Behind the forks of a driverless pallet truck stands an upright box that holds the battery and joins the two forks; this piece is its heel wall and both sides. Datum: heel face, fork tops, centreline. The forks enter at ±200 mm, each 175 wide and 57 deep below the datum, with 17 mm outer corner radii. The battery is 116 x 640 x 455 mm, weighs 90 kg and stands 81 mm up, with 34 mm guides needed at each end. A separate front wall closes the box 169 mm from the heel. A 28.6 mm shaft slides in from the far side, 105 mm forward and 10 mm up. An M18 x 1 sensor looks out 27 mm up on the centreline. The lid's rim is at 630 mm, with two M5 screws into each side 13 mm above it, 75 and 135 mm forward. The chassis sides are 744 mm apart. Make 200 a year.

Heel wall and sides can be one sheet, laser-cut and bent to a U, so both tall corners next to the load need no weld. The open front lets a welder reach the inside before the front wall goes on. S235 at 6.35 mm bends to an 8 mm radius and joins the forks without a large step in thickness.

Outside it is 730 mm wide, which leaves 7 mm to each chassis side; inside, 717 mm takes the battery and its guides. The sides run from the forks' lower edge to 630 mm. An ear on each side rises to 655 mm and takes the lid's M5 threads.

The fork openings follow the forks' rounded section with 0.3 mm a side, close enough for a fillet weld. The sensor screws straight into the wall, which holds six turns of its fine thread. A 34 mm hole in the far side lets the shaft in.

The part in CadQuery (millimetres):

```python
"""Battery box, drawn with the forks raised.

x = 0 lies 200 mm in front of the heel face, and z = 0 is the floor, 205 mm under the fork tops.
y runs from the centreline to the far side.
"""

import math
import cadquery as cq

PLATE = 6.35
BEND_R = 8
SIDES = (-1, 1)  # near, far
LIFT, FORK_LOW, FORK_DEEP, FORK_WIDE, FORK_Y, FORK_R = 120, 85, 57, 175, 200, 11
FORK_TOP = FORK_LOW + LIFT
FORK_Z = FORK_TOP - FORK_DEEP
HEEL_X = -200
BOX_TOP = 835
BOX_X, BOX_HALF = -31, 365  # at full lift more than the 25 of ISO 13854 stay open to the chassis, and no finger enters between box and side plates
HEEL_SENSOR_Z = 232  # sees the pallet's deck when it is home
LID_SCREW_X = (-125, -65)
LID_SCREW_Z = 848
PIVOT = (55, 98)  # x and z of the pin on the chassis that the shaft's crank swings on
CRANK_ARM = 190
SHAFT_Z = 215
CRANK_ANGLE = math.degrees(math.asin((SHAFT_Z - PIVOT[1]) / CRANK_ARM))
REACH = CRANK_ARM * math.cos(math.radians(CRANK_ANGLE))
SHAFT_X = PIVOT[0] - REACH
SHAFT_WAY = 34

ears = (LID_SCREW_X[0] - 20, LID_SCREW_X[1] + 20)
EAR_TOP = LID_SCREW_Z + 12

box = (
    cq.Workplane("XY", origin=(HEEL_X, 0, FORK_Z))
    .box(BOX_X - HEEL_X, 2 * BOX_HALF, BOX_TOP - FORK_Z, centered=(False, True, False))
    .edges("|Z and <X")
    .fillet(BEND_R + PLATE)
)

# the top edge, with an ear for the lid's screws
ear = (
    cq.Workplane("XY", origin=(ears[0], 0, BOX_TOP))
    .box(ears[1] - ears[0], 2 * BOX_HALF, EAR_TOP - BOX_TOP, centered=(False, True, False))
    .edges("|Y and >Z")
    .fillet(8)
)
inside = (
    cq.Workplane("XY", origin=(HEEL_X + PLATE, 0, FORK_Z))
    .box(BOX_X - HEEL_X - PLATE, 2 * (BOX_HALF - PLATE), EAR_TOP - FORK_Z, centered=(False, True, False))
    .edges("|Z and <X")
    .fillet(BEND_R)
)
lid_screws = (
    cq.Workplane("XZ")
    .pushPoints([(x, LID_SCREW_Z) for x in LID_SCREW_X])
    .circle(5 / 2)
    .extrude(BOX_HALF, both=True)
)
box = box.union(ear).cut(inside).cut(lid_screws)

forks = (
    cq.Workplane("YZ", origin=(HEEL_X, 0, 0))
    .pushPoints([(s * FORK_Y, FORK_Z) for s in SIDES])
    .rect(FORK_WIDE + 0.6, 2 * FORK_DEEP)
    .extrude(PLATE)
    .edges("|X")
    .fillet(FORK_R + PLATE)
)
heel_sensor = cq.Workplane("YZ", origin=(HEEL_X, 0, HEEL_SENSOR_Z)).circle(18 / 2).extrude(PLATE)
box = box.cut(forks).cut(heel_sensor)

# the crank shaft's way in, plugged after it
shaft_way = cq.Workplane("XZ", origin=(SHAFT_X, BOX_HALF, SHAFT_Z)).circle(SHAFT_WAY / 2).extrude(PLATE)
result = box.cut(shaft_way)
```
